A drone's stabilised camera hangs from this piece, which itself floats on four rubber dampers above an opening in the deck. Datum: yaw axis, y rearward, z = 0 at the dampers' upper shoulders.
- Dampers: at x ±17.5, y −7 and +8; necks 3.0 mm, grooves 1.2 mm long.
- Deck: top at z −4.5; opening x ±13, y −12 to +12.5.
- Yaw motor: 13 mm, top face at z −6.8, two M1.4 holes at x ±4. Its lead and plug need a 5.2 mm way up.
- Control board: 30 × 24 mm, underside z 3.8, 1.4 mm thread-forming screws at x ±12.3, y 0.
- Yaw stop: the turning bracket has a notch behind the axis, 9.8 mm wide at radius 10 to 11, floor z −9.5. Stop it a few degrees past ±20°.
- Load: 27 g hanging, and a 10 N knock 30 mm below the datum.
- 60,000 a year.

The yaw motor hangs 6.8 mm below the dampers, so the carrier is a plate with a cup in its middle. The cup drops through the deck's opening and takes the motor under its floor. That keeps the camera's weight close below the dampers.

A knock of 10 N at 30 mm puts 0.3 N m on the plate. PA6 with 30% glass keeps it stiff at 1.2 mm, which is also what the dampers' grooves take. It is injection moulded; the cup's sides lean 4°, so the core leaves upward without slides.

The cup is 17.6 mm across at its floor, with two screw holes and a 5.2 mm hole for the motor's lead. Two posts of 3.2 mm carry the board at z 3.8.

Behind the cup a lug 1.4 mm wide reaches down into the bracket's notch, 0.5 mm clear of its floor. It leaves 4.2 mm each way at about 10.5 mm radius, which stops yaw near 23°. A web ties the lug to the cup.

The model, in build123d:

```python
"""Gimbal carrier, in the aircraft's coordinates: the brief's datum lies at x = 0, y = -47.5, z = 45.8."""

import math
from functools import cache
from build123d import *

wall = 1.2
draft = 0.7
small_bore = 1.15
pilot_lean = 0.5
small_boss_d = 3.2
deck_under = 40.1
deck_top = deck_under + wall
yaw_y = -47.5
gimbal_motor_h = 4.6
gimbal_holes = 4
yaw_face = 34.4
lead_way = 5.2
yaw_notch = (4.9, 36.3)
yaw_lug = 1.4
bowl_r = 11
dampers = [(17.5, -54.5), (17.5, -39.5)]
damper_h = 4.5
damper_neck = 3
carrier_z = deck_top + damper_h
gimbal_board_z = 49.6
gimbal_board_holes = 12.3


def slope(degrees):
    return math.tan(math.radians(degrees))


def outline(corners, inset=0.0, on=Plane.XY):
    """A face within the corners (x, y, radius), its sides moved in by inset: one figure, or one a side."""
    count, spots = len(corners), [Vector(c[0], c[1]) for c in corners]
    insets = inset if isinstance(inset, list) else [inset] * count
    hand = math.copysign(1, sum(spots[k - 1].cross(spots[k]).Z for k in range(count)))
    ways = [(spots[(k + 1) % count] - spots[k]).normalized() for k in range(count)]
    bends = []
    for k, corner in enumerate(corners):
        a, b = ways[k - 1], ways[k]
        turn = a.cross(b).Z
        at = spots[k] + (b * insets[k - 1] - a * insets[k]) * (hand / turn)
        if len(corner) < 3:
            bends.append((at, None, at))
            continue
        r = max(corner[2] - math.copysign(1, turn * hand) * (insets[k - 1] + insets[k]) / 2, 0.2)
        half = math.acos(a.dot(b)) / 2
        bends.append((at - a * r * math.tan(half), at + (b - a).normalized() * r * (1 / math.cos(half) - 1), at + b * r * math.tan(half)))
    edges = []
    for k, (start, middle, end) in enumerate(bends):
        edges += [Edge.make_three_point_arc(start, middle, end)] if middle is not None else []
        edges.append(Edge.make_line(end, bends[(k + 1) % count][0]))
    return on * Face(Wire(edges))


def whole(half):
    """The corners of a symmetric outline from those of its half."""
    return [*half, *[(-x, *rest) for x, *rest in reversed(half)]]


def pair(*places):
    return [(side * x, *rest) for x, *rest in places for side in (1, -1)]


def oblong(width, height, r=0, at=(0, 0)):
    return [(at[0] + i * width / 2, at[1] + j * height / 2, *([r] if r else [])) for i, j in ((1, -1), (1, 1), (-1, 1), (-1, -1))]


SIDE = Plane.YZ
CUT = Mode.SUBTRACT


def taper(corners, start, end, inset=0.0, lean=draft, on=Plane.XY, mode=Mode.ADD):
    """A drafted extrusion: full size at start, narrower toward end."""
    return loft([outline(corners, inset, on.offset(start)), outline(corners, inset + abs(end - start) * slope(lean), on.offset(end))], ruled=True, mode=mode)


def across(corners, start=-60, end=60, inset=0.0, on=SIDE, mode=Mode.ADD):
    """A straight extrusion of a profile."""
    return extrude(outline(corners, inset, on.offset(start)), end - start, dir=on.z_dir, mode=mode)


def pegs(places, d, start, end, lean=draft, on=Plane.XY, mode=Mode.ADD):
    """Round bosses or holes: diameter d at end, wider toward start."""
    h, way = abs(end - start), on.z_dir * math.copysign(1, end - start)
    bases = [Plane(on.from_local_coords((x, y, start)), x_dir=on.x_dir, z_dir=way) for x, y, *_ in places]
    return add([Solid.make_cone(d / 2 + h * slope(lean), d / 2, h, b) if lean else Solid.make_cylinder(d / 2, h, b) for b in bases], mode=mode)


def pilots(places, d, mouth, end, on=Plane.XY):
    """Holes for thread-forming screws: diameter d at the mouth, a little less at the floor."""
    return pegs(places, d - 2 * abs(end - mouth) * slope(pilot_lean), mouth, end, pilot_lean, on, CUT)


def carrier_plan():
    (x0, y0), (x1, y1) = dampers
    return whole([(x0 + 3.4, y0 - 3.9, 3), (x0 + 3.4, y0 + 3.3, 2), (x0 - 2, yaw_y + 0.5, 1.5), (x1 + 3.4, y1 - 3.3, 2), (x1 + 3.4, y1 + 3.4, 3)])


@cache
def make_gimbal_carrier():
    floor = yaw_face + gimbal_motor_h
    axis, posts = [(0, yaw_y)], pair((gimbal_board_holes, yaw_y))
    with BuildPart() as carrier:
        across(carrier_plan(), carrier_z, carrier_z + wall, on=Plane.XY)
        pegs(axis, 17.6, carrier_z, floor, lean=4)
        pegs(posts, small_boss_d, carrier_z, gimbal_board_z)
        taper(oblong(yaw_lug, 1.6, at=(0, yaw_y + bowl_r - 0.7)), yaw_notch[1] + 0.5, carrier_z, lean=-0.5)  # the yaw stop, on a web
        taper(oblong(yaw_lug - 0.2, 1.6, at=(0, yaw_y + bowl_r - 1.9)), floor, carrier_z, lean=-0.5)
        pegs(axis, 15.4, carrier_z + wall, floor + wall, lean=4, mode=CUT)
        pilots(posts, small_bore, gimbal_board_z, carrier_z)
        pegs(pair(*dampers), damper_neck, carrier_z, carrier_z + wall, lean=0, mode=CUT)
        pegs(pair((gimbal_holes, yaw_y)), 1.5, floor, floor + wall, lean=0, mode=CUT)
        pegs(axis, lead_way, floor, floor + wall, lean=0, mode=CUT)
    return carrier.part


result = make_gimbal_carrier()
```
